The housing of a drain valve, hung under a vacuum flask. Datum: the centre of the flask's outlet ball, on the vertical axis.

- Inlet, 20 mm bore: a seal lies on your socket. Its underside has a 22.5 mm radius centred 2 mm below datum, out to 15 mm off the axis, then a flat brim to 19.5 mm. Clamp halves grip a 30° flare on a 28 mm tube.
- Valve core: it slides on an axis sloping up at 45°, which crosses the vertical 126 mm below datum. From there, shut, it seals on a 45° seat at 23 to 24 mm; its O-ring sits at 66 mm and wants a polished 27 mm bore. It opens by 10.5 mm.
- Cap: bears on your end face at 96 mm, held by a collar behind a 45° flare on a 35 mm tube.
- Outlet: straight down on the vertical axis, for 16 mm hose, ending within 200 mm of datum.

Vacuum 0.098 MPa; 500 a year.

The barrel leans at 45° between an upright inlet and outlet, so I build it from borosilicate tube in the flame and anneal it. Then bore, seat, end face and socket are ground, and bore and seat polished for the core.

The barrel is 35 mm outside with a 4 mm wall, which gives the 27 mm bore. At its lower end a 45° cone narrows to a 16 mm throat. The outside shoulder sits 6 mm lower than the seat, so the glass behind the seat is thick.

The inlet curves round and enters the barrel's side, centred 48 mm up. Its 20 mm bore ends at 58 mm, below the O-ring, so the cap stays dry. Below the throat a short bend turns the outlet straight down. It ends 178 mm below datum, with three barbs of 18 mm and a 12 mm bore.

At the top the barrel flares to 44 mm for the collar to pull on.

The model, in build123d:

```python
"""Drain body. z runs up the barrel from where its axis crosses the vertical, 126 mm below datum.

Z_BALL (the datum), Z_CLAMP_LOW and Z_DRAIN are upright heights above the floor.
"""

from math import asin, cos, degrees, hypot, radians, sin, sqrt, tan
from build123d import *

GLASS_WALL = 4
ROOT_R = 3
OUTLET_R, FLARE_R = 14, 19.5
OUTLET_BORE_R = OUTLET_R - GLASS_WALL
FLARE_ANGLE = 30
FLARE_START = 2.5
BALL_R, Z_BALL, CUP_R, SEAL_T = 22.5, 514, 15, 2  # outside its cup the socket has a flat rim
CLAMP_H = 8
Z_CLAMP_LOW = 475
Z_DRAIN, SLANT, BARREL_R, LIP_R, BARREL_END = 388, 45, 17.5, 22, 96
BORE_R = BARREL_R - GLASS_WALL
INLET_BEND, SPOUT_R, SPOUT_BEND, SPOUT_L, BARB_R = 45, 12, 20, 44, 9
THROAT_R, SHOULDER_Z = SPOUT_R - GLASS_WALL, 16
SEAT_Z = SHOULDER_Z + 6  # leaves thick glass behind the seat
COLLAR_Z = 72
COLLAR_H = 16
LIP_ANGLE = 45
SPOUT_LEAD = SPOUT_BEND * tan(radians(SLANT / 2))
UPRIGHT = Rot(Y=-SLANT)  # the product's axes, seen from the barrel


def section(profile):
    with BuildSketch() as sketch:
        with BuildLine():
            for a, b in zip(profile, profile[1:] + profile[:1]):
                ThreePointArc(a[:2], b[2:], b[:2]) if len(b) == 4 else Line(a[:2], b[:2])
        make_face()
        for r, z, radius in (p for p in profile if len(p) == 3):
            fillet(sketch.vertices().sort_by_distance((r, z))[0], radius)
    return sketch.sketch


def turned(profile):
    with BuildPart() as part:
        with BuildSketch(Plane.XZ):
            add(section(profile))
        revolve(axis=Axis.Z)
    return part.part


def to_axis(profile):
    return [(0, profile[0][1]), *profile, (0, profile[-1][1])]


def arc(r, z, radius, start, end):
    a, m, b = [(r + radius * cos(radians(t)), z + radius * sin(radians(t))) for t in (start, (start + end) / 2, end)]
    return [a, b + m]


def zone(radius, z0, z1, centre=0):
    """The arc of a sphere between two heights from its centre."""
    return arc(0, centre, radius, degrees(asin(z0 / radius)), degrees(asin(z1 / radius)))


def below(radius, r):
    """Height of a sphere's underside at r from its axis."""
    return -sqrt(radius**2 - r**2)


def flare(tube_r, lip_r, back, angle=FLARE_ANGLE):
    """The cone behind a glass lip; back lies CLAMP_H behind the front face of its backing ring."""
    start = back + FLARE_START
    return [(tube_r, start, ROOT_R), (lip_r, start + (lip_r - tube_r) / tan(radians(angle)))]


def barbs(crest, depth, start, pitch):
    return [p for i in range(3) for p in ((crest, start + i * pitch + 1), (crest - depth, start + (i + 1) * pitch))]


def elbow(radius, bend, angle):
    """A round bar that leaves the origin along +z and curves toward +x."""
    with BuildPart() as part:
        with BuildSketch():
            Circle(radius)
        revolve(axis=Axis((bend, 0, 0), (0, 1, 0)), revolution_arc=angle)
    return part.part


def drain_barrel(stock=0):
    outside = [(SPOUT_R, SPOUT_LEAD), (SPOUT_R, SHOULDER_Z, 3), (BARREL_R, SHOULDER_Z + 5, 4),
               *flare(BARREL_R, LIP_R, COLLAR_Z + COLLAR_H - CLAMP_H, angle=LIP_ANGLE), (LIP_R, BARREL_END + stock, 1)]
    room = [(THROAT_R, SPOUT_LEAD), (THROAT_R, SEAT_Z + stock), (BORE_R - stock, SEAT_Z + BORE_R - THROAT_R), (BORE_R - stock, BARREL_END - 2),
            (BORE_R + 1, BARREL_END + 1)]
    return to_axis(outside), to_axis(room)


def drain_socket(stock=0):
    """Ground to the ball's own radius; z = 0 at the lower clamp ring."""
    centre, radius, rim = Z_BALL - SEAL_T - Z_CLAMP_LOW, BALL_R - stock, below(BALL_R, CUP_R)
    outside = [(OUTLET_R, 0), *flare(OUTLET_R, FLARE_R, 0), (FLARE_R, centre + rim + stock, 1)]
    return to_axis(outside), to_axis([(OUTLET_BORE_R, 0), *zone(radius, below(radius, OUTLET_BORE_R), rim + 1, centre)])


def drain_spout():
    """Barbs for hose of 16 bore."""
    outside = [(SPOUT_R, 0), (SPOUT_R, 3, 8), (BARB_R - 0.8, SPOUT_L - 30), *barbs(BARB_R, 0.8, SPOUT_L - 30, 10)]
    return to_axis(outside), to_axis([(THROAT_R, 0), (THROAT_R, 3, 8), (BARB_R - 3, 13), (BARB_R - 3, SPOUT_L + 1)])


SOCKET = UPRIGHT * Pos(Z=Z_CLAMP_LOW - Z_DRAIN)
SPOUT = UPRIGHT * Pos(Z=-SPOUT_LEAD) * Rot(X=180)
INLET = SOCKET * Pos(X=INLET_BEND) * Rot(Y=-SLANT) * Pos(X=-INLET_BEND) * Rot(X=180)  # from the bend into the barrel
DRAIN_BENDS = [(SOCKET * Rot(X=180), (OUTLET_R, OUTLET_BORE_R), INLET_BEND, SLANT),
               (SPOUT * Rot(X=180), (SPOUT_R, THROAT_R), SPOUT_BEND, SLANT)]


def drain_inlet():
    return [to_axis([(r, 0), (r, -INLET.position.X - 2)]) for r in (OUTLET_R, OUTLET_BORE_R)]


def glassware(limbs, bends=()):
    with BuildPart() as part:
        for side, mode in enumerate((Mode.ADD, Mode.SUBTRACT)):
            for place, radii, bend, angle in bends:
                add(place * elbow(radii[side], bend, angle), mode=mode)
            for place, profiles in limbs:
                add(place * turned(profiles[side]), mode=mode)
    return part.part


with BuildPart() as part:
    add(glassware([(INLET, drain_inlet()), (Pos(), drain_barrel()), (SOCKET, drain_socket()), (SPOUT, drain_spout())], DRAIN_BENDS))
    fillet(part.edges().filter_by(GeomType.BSPLINE).filter_by(lambda e: abs(hypot((e @ 0.3).X, (e @ 0.3).Y) - BARREL_R) < 0.01), ROOT_R)

result = part.part
```
